In a street sweeper's litter hopper, an aluminium chamber 476 mm wide inside, this part keeps leaves in the space over the bins and off the filter; 150 a year. From the chamber's roof and right wall: the bins' rims lie 130 mm down and slide beneath it; an inlet duct of 100 mm outside diameter passes through, 56 mm down and 55 mm in. Three filter screws with 10 mm heads lie beyond it, 123 mm down and 30, 333 and 446 mm in, and must be reached with a straight tool from the bins' side. Of 0.24 m³/s of air, about 40 % passes here, at no more than some 5 m/s, so that litter falls off when the fan stops.

It carries little more than the air's push, so a flat 2 mm sheet of 5052 aluminium is enough, and it can be welded to the roof. At 128 mm high it ends 2 mm above the bins' rims, which lets them slide out.

Forty per cent of 0.24 m³/s at 5 m/s asks for 0.019 m². 17 upright slots of 12 x 92 mm with 8 mm bars between them come close: with their rounded corners they give 0.0184 m², so the air passes at 5.2 m/s. Upright slots give hanging leaves no ledge to rest on. They all lie to the left of the duct, whose hole has 0.4 mm of play.

The filter screws would be hidden behind the lower edge. Three notches there, 14 mm wide, let their heads and the key through, so the filter comes out without removing this wall.

The whole pattern is one laser cut with no bends.

CAD program (build123d, mm):

```python
"""Litter wall. x: to the robot's left from its middle, y: rearward, z: up from the ground. The chamber's right wall is at x = -263, its roof at z = 956."""

import math
from build123d import *

Z = Vector(0, 0, 1)
CUT = Mode.SUBTRACT
HOSE_X = -208
HOSE_BORE = 100
HOSE_TOP = 900
HOPPER_X = (-265, 215)
HOPPER_Z = (470, 958)
HOPPER_T = 2
HOPPER_CENTRE = sum(HOPPER_X) // 2
BIN_Y = (-250, 132)
BIN_Z = (477, 826)
FILTER = (HOPPER_CENTRE, 705, 440, 280)
FILTER_SCREWS = 12
SHAKER_AT = (70, 880)
SHED_Y = (BIN_Y[0] + 2, 135)


def front(y):
    """A sketch plane for (x, z), facing forward."""
    return Plane.XZ.offset(-y)


def rect(u0, u1, v0, v1, r=0):
    return [(u0, v0, r), (u1, v0, r), (u1, v1, r), (u0, v1, r)]


def shifted(corners, inset, closed=True):
    """The corners moved to the left of their run by inset (or one for each side), with their radii changed to suit."""
    out, spots = [], [Vector(*c[:2]) for c in corners]
    for k, (c, p) in enumerate(zip(corners, spots)):
        a, b = (p - spots[k - 1]).normalized(), (spots[(k + 1) % len(spots)] - p).normalized()
        if not closed:
            a, b = (b if k == 0 else a), (a if k == len(spots) - 1 else b)
        before, after = (inset[k - 1], inset[k]) if isinstance(inset, list) else (inset, inset)
        q = p + ((b * before - a * after) / a.cross(b).Z if before != after else Z.cross(a + b) * (after / (1 + a.dot(b))))
        r = c[2] if len(c) > 2 else 0
        out.append((q.X, q.Y, r and max(r - math.copysign(1, a.cross(b).Z) * (before + after) / 2, 0.2)))
    return out


def run_of(corners, closed=True):
    """Lines and tangent arcs through the corners."""
    spots, ends, edges = [Vector(*c[:2]) for c in corners], [], []
    for k, (c, p) in enumerate(zip(corners, spots)):
        r = c[2] if len(c) > 2 and (closed or 0 < k < len(spots) - 1) else 0
        a, b = (spots[k - 1] - p).normalized(), (spots[(k + 1) % len(spots)] - p).normalized()
        half = math.radians(a.get_angle(b)) / 2
        ends.append((p + a * (r / math.tan(half)), p + (a + b).normalized() * (r / math.sin(half) - r), p + b * (r / math.tan(half))) if r else (p, None, p))
    for k, (start, middle, end) in enumerate(ends):
        if middle is not None:
            edges.append(Edge.make_three_point_arc(start, middle, end))
        following = ends[(k + 1) % len(ends)][0]
        if (closed or k < len(ends) - 1) and (following - end).length > 1e-6:
            edges.append(Edge.make_line(end, following))
    return Wire(edges)


def outline(corners, inset=0):
    """A face from its corners."""
    turn = sum(a[0] * b[1] - a[1] * b[0] for a, b in zip(corners, [*corners[1:], corners[0]]))
    return Face(run_of(shifted(corners if turn > 0 else corners[::-1], inset)))


def prism(face, plane, depth, mode=Mode.ADD):
    """Extrudes an outline from a plane."""
    extrude(plane * (outline(face) if isinstance(face, list) else face), amount=abs(depth), dir=plane.z_dir * math.copysign(1, depth), mode=mode)


def holes(plane, spots, d, depth):
    """A pattern of holes from a plane, along its normal or, with a negative depth, against it."""
    add([Solid.make_cylinder(d / 2, abs(depth), Plane(plane.from_local_coords((u, v, min(depth, 0))), z_dir=plane.z_dir)) for u, v in spots], mode=CUT)


def corner_holes(window, inset=8):
    u, v, w, h = window
    return [(u + i * (w / 2 - inset), v + j * (h / 2 - inset)) for i in (-1, 1) for j in (-1, 1)]


def plate(corners, plane, t, *patterns, windows=()):
    """A flat piece with patterns of holes (diameter, places)."""
    with BuildPart() as p:
        prism(corners, plane, t)
        for d, places in patterns:
            holes(plane, places, d, t)
        for window in windows:
            prism(window, plane, t, CUT)
    return p.part


DUCT_HOLE = (HOSE_BORE + 0.4, [(HOSE_X, HOSE_TOP)])
FILTER_HOLES = [*corner_holes(FILTER, FILTER_SCREWS), (SHAKER_AT[0], FILTER[1] + FILTER[3] / 2 - FILTER_SCREWS)]  # four at the filter's corners and a fifth along its upper edge; only the upper three need notches

(left, right), low, top = (x + s * HOPPER_T for x, s in zip(HOPPER_X, (1, -1))), BIN_Z[1] + 2, HOPPER_Z[1] - HOPPER_T
notches = [rect(x - 7, x + 7, low - 9, z + 7, 6) for x, z in FILTER_HOLES if z > FILTER[1]]

result = plate([(left, low), (right, low), (right, top, 3), (left, top, 3)], front(SHED_Y[0]), 2, DUCT_HOLE, windows=[*notches, *(rect(x - 6, x + 6, low + 22, top - 14, 5) for x in range(-130, 191, 20))])
```
